This part carries a geared servo motor on the side of a plate loading machine; 3,000 are needed a year. Measured from the output axis, the machine's face lies 26 mm to one side, with a locating slot 48 mm long from 22 mm below to 26 mm above and M5 screws 58 mm above and 31 mm below; a standing shaft 39 mm above and 4.5 mm further from that face needs 24 mm clear round it and a 13 mm way in. The reducer offers a 50 h7 pilot 3 mm high, four M5 threads on a 60 mm circle at 45 degrees and a 37 mm nose that reaches 15 mm forward; a wheel turns just beyond the nose's end, above the axis, and the pinion's teeth, centred 18.5 mm beyond that end, push or pull with 465 N square to the machine's face.

The outline is flat and irregular, so I laser-cut it from 15 mm S235 plate, as thick as the nose is long, and machine what must fit: a 50 H7 recess 3.5 mm deep, the seats and the screw holes. A 40 mm bore clears the nose by 1.5 mm all round.

The standing shaft gets a 25 mm keyhole with a 14 mm slot open to the seat, so the bracket slides over it. Between keyhole and recess 1.8 mm of metal is left, but only over the recess's depth. A tongue 4 mm high has the length of the machine's slot, 48 mm; its fit is still to be set.

The upper two reducer screws are sunk 5.5 mm, which puts their 5 mm heads below the face and out of the wheel's way. When the teeth pull, the plate tips about its rear edge, and the machine's two screws share 465 x 33.5 / 7.5 = 2.1 kN. Their 6 mm holes run through the middle of the thickness, with 4.5 mm of steel on each side.

The model, in build123d:

```python
"""Bracket. Z = 0 is the front face; the seat and its tongue look toward -X."""

from math import cos, radians, sin
from build123d import *

LEAD_IN = 0.4
DIAGONALS = (45, 135, 225, 315)
CLEARANCE = {2: 2.4, 3: 3.4, 4: 4.5, 5: 5.5}
BRACKET_FRONT = -87.5
OUTPUT_FACE = -72.5
BRACKET_T = OUTPUT_FACE - BRACKET_FRONT
BRACKET_TOP, BRACKET_FOOT, BRACKET_SEAT, BRACKET_BACK = 63.5, -36.5, -26, 30
TONGUE_H, TONGUE_TOP, TONGUE_FOOT = 4, 26, -22
KEYHOLE_AT, KEYHOLE_D, KEYHOLE_SLOT = (4.5, 39), 25, 14
MOUNT_HOLES, MOUNT_D = (58, -31), 6
BRACKET_BORE, BRACKET_RECESS = 40, 3.5
SUNK_D, SUNK_DEPTH = 10, 5.5  # the upper screws are sunk to clear the driven wheel
GEAR_BOLT_R = 30
PILOT_D = 50


def polar(r, angle):
    return r * cos(radians(angle)), r * sin(radians(angle))


def outline(corners, plane=Plane.XZ):
    """A sketch through corners; each is broken by its third number: a chamfer, or a radius if it is negative."""
    with BuildSketch(plane) as sketch:
        Polygon(*[corner[:2] for corner in corners], align=None)
        for u, v, size in corners:
            if size:
                corner = sketch.vertices().sort_by_distance((u, v, 0))[0]
                chamfer(corner, size) if size > 0 else fillet(corner, -size)
    return sketch.sketch


def within(contour):
    """The half section between a turned contour and the axis."""
    (r0, z0, _), (r1, z1, _) = contour[0], contour[-1]
    return outline([(0, z0, 0)] * (r0 > 0) + contour + [(0, z1, 0)] * (r1 > 0))


with BuildPart() as bracket:
    with BuildSketch():
        with Locations((BRACKET_SEAT, BRACKET_FOOT)):
            Rectangle(BRACKET_BACK - BRACKET_SEAT, BRACKET_TOP - BRACKET_FOOT, align=Align.MIN)
        with Locations((BRACKET_SEAT - TONGUE_H, TONGUE_FOOT)):
            Rectangle(TONGUE_H, TONGUE_TOP - TONGUE_FOOT, align=Align.MIN)
        with Locations(KEYHOLE_AT):
            Circle(KEYHOLE_D / 2, mode=Mode.SUBTRACT)
            Rectangle(KEYHOLE_AT[0] - BRACKET_SEAT, KEYHOLE_SLOT, align=(Align.MAX, Align.CENTER), mode=Mode.SUBTRACT)
        Circle(BRACKET_BORE / 2, mode=Mode.SUBTRACT)
    extrude(amount=BRACKET_T)
    # Recess 50 H7 for the reducer's pilot
    recess = [(PILOT_D / 2 + LEAD_IN, BRACKET_T, 0), (PILOT_D / 2, BRACKET_T - LEAD_IN, 0), (PILOT_D / 2, BRACKET_T - BRACKET_RECESS, 0)]
    revolve(within(recess), Axis.Z, mode=Mode.SUBTRACT)
    with Locations(Plane.XY.reverse()):
        with Locations(*[polar(GEAR_BOLT_R, -a) for a in DIAGONALS[:2]]):
            CounterBoreHole(CLEARANCE[5] / 2, SUNK_D / 2, SUNK_DEPTH)
    with Locations(*[polar(GEAR_BOLT_R, a) for a in DIAGONALS[2:]]):
        Hole(CLEARANCE[5] / 2)
    with Locations(Plane.YZ):
        with Locations(*[(y, BRACKET_T / 2) for y in MOUNT_HOLES]):
            Hole(MOUNT_D / 2)

result = bracket.part
```
